Inside a robot's sealed electronics box, three circuit boards must come out together on one carrier. Datum: middle of the box floor; x and y in mm.

- Box inside: 194 x 144. Lid pillars, 12 in diameter, at (±92, ±67).
- Carrier rests on four bosses with M4 threads at (±72, ±46), 8 above the box's underside.
- A cable gland's nut, 35 across corners, stands 9 above that underside at (-28, 48); its cables rise through the carrier.
- Two more such glands, in the end walls at y = 0 and 52 above that underside, reach in to x = ±89, and their nuts to ±91.
- Control board, M3: (-83, -54), (-83, 18), (19, -54), (19, 18). It covers x -87 to 23, y -58 to 22.
- Computer, M2.5: (31.5, -59), (31.5, -1), (80.5, -59), (80.5, -1). It covers x 28 to 84, y -62.5 to 23.
- Router, M2.5: (13, 59), (71, 59). It covers x 9 to 75, y 37 to 65.
- Boards stand 10 above the bosses on 4.2 mm standoffs.
- Load: under 0.3 kg, jolted on tracks.
- One a year.

Ten standoffs at odd places and one large obstacle suggest a flat plate cut to suit. I use 5052-H32, 2.28 mm thick: stiff enough for 0.3 kg on four bosses, and thick enough to press the standoffs into. The outline and windows are laser-cut, and the ten 4.2 mm standoff holes are drilled, because a press fit needs a truer hole than the laser leaves.

The plate measures 186 x 136 mm, which leaves 4 mm to the box walls all round. Its corners are cut off by 12 mm and so pass the lid pillars with 1 mm to spare.

The gland's nut stands higher than the bosses, so it would lift a plain plate. A window 50 mm wide, open to the edge, goes round it and lets the cables come up beside the control board. A second window, 56 x 50 mm, lies under that board. Three 4.5 mm holes take the M4 screws.

The boards come out together only if every screw can be reached past them, and with the boards at the brief's places three of the four bosses are covered: (-72, -46) by the control board, (72, -46) by the computer and (72, 46) by the router. So the router's standoffs stand 8 mm nearer the middle than the brief has them, at (5, 59) and (63, 59). The router then ends at x = 67, and the head of its screw, 7.6 mm across, begins at 68.2. The wiring's designer is asked to let the router's leads follow. The control board's designer is asked for a 9 mm hole at (-72, -46), through which that screw comes out; without it, the control board would have to come off first. The screw under the computer is left out, and its hole with it: that corner rests on its boss, and three M4 screws are ample for 0.3 kg.

With plain ends the plate would be 8 mm too long to lift straight out: it measures 186 mm, and the glands in the end walls leave 178. Each short edge therefore has a notch in its middle, 28 mm wide and 5 deep for the gland's end, widened to 38 mm over the outer 3 mm for the nut. That gives 1 mm of room at each end.

The part in CadQuery (millimetres):

```python
"""Board carrier. x and y are from the middle of the box; z = 0 is the carrier's underside, which lies on the bosses."""

import cadquery as cq

THIN = 2.28
CLEAR = {3: 3.4, 4: 4.5, 5: 5.5, 6: 6.6, 8: 9}
STANDOFF_D = 4.2
BOX = (200, 150, 72)
CARRIER_SCREWS = (144, 92)
GLAND_Z = 52
GLANDS = [((BOX[0] / 2, 0, GLAND_Z), (1, 0, 0)), ((-BOX[0] / 2, 0, GLAND_Z), (-1, 0, 0)), ((-28, 48, 0), (0, 0, -1))]
CARRIER = (186, 136)
END_NOTCHES = [(5, 28), (3, 38)]  # depth and width: past the end glands, and past their nuts
BOARD_HOLES = (102, 72)
BOARD_AT = (-32, -18)
COMPUTER_HOLES, COMPUTER_AT = (49, 58), (56, -30)
ROUTER_HOLES, ROUTER_AT = 58, (34, 51)  # leaves the carrier's screw beside it free


def grid(x, y):
    return [(s * x / 2, t * y / 2) for s in (1, -1) for t in (1, -1)]


def window(at, size, radius=6):
    return cq.Workplane("XY").center(*at).rect(*size).extrude(THIN).edges("|Z").fillet(radius)


CARRIER_FIXINGS = [(x, y) for x, y in grid(*CARRIER_SCREWS) if x < 0 or y > 0]  # none under the computer
BOARD_POSTS = [(BOARD_AT[0] + x, BOARD_AT[1] + y) for x, y in grid(*BOARD_HOLES)]
MODULE_POSTS = [*[(COMPUTER_AT[0] + x, COMPUTER_AT[1] + y) for x, y in grid(*COMPUTER_HOLES)], *[(ROUTER_AT[0] + s * ROUTER_HOLES / 2, ROUTER_AT[1] + 8) for s in (1, -1)]]

plate = (
    cq.Workplane("XY")
    .rect(*CARRIER)
    .extrude(THIN)
    .edges("|Z")
    .chamfer(12)
    .cut(window((GLANDS[2][0][0], 57), (50, 60)))  # clears the gland in the floor
    .cut(window(BOARD_AT, (56, 50)))
)
for deep, wide in END_NOTCHES:
    for s in (1, -1):
        plate = plate.cut(window((s * CARRIER[0] / 2, 0), (2 * deep, wide), 1))

plate = (
    plate.faces(">Z")
    .workplane(origin=(0, 0, 0))
    .pushPoints(CARRIER_FIXINGS)
    .hole(CLEAR[4])
    .faces(">Z")
    .workplane(origin=(0, 0, 0))
    .pushPoints(BOARD_POSTS + MODULE_POSTS)
    .hole(STANDOFF_D)
)

result = plate
```
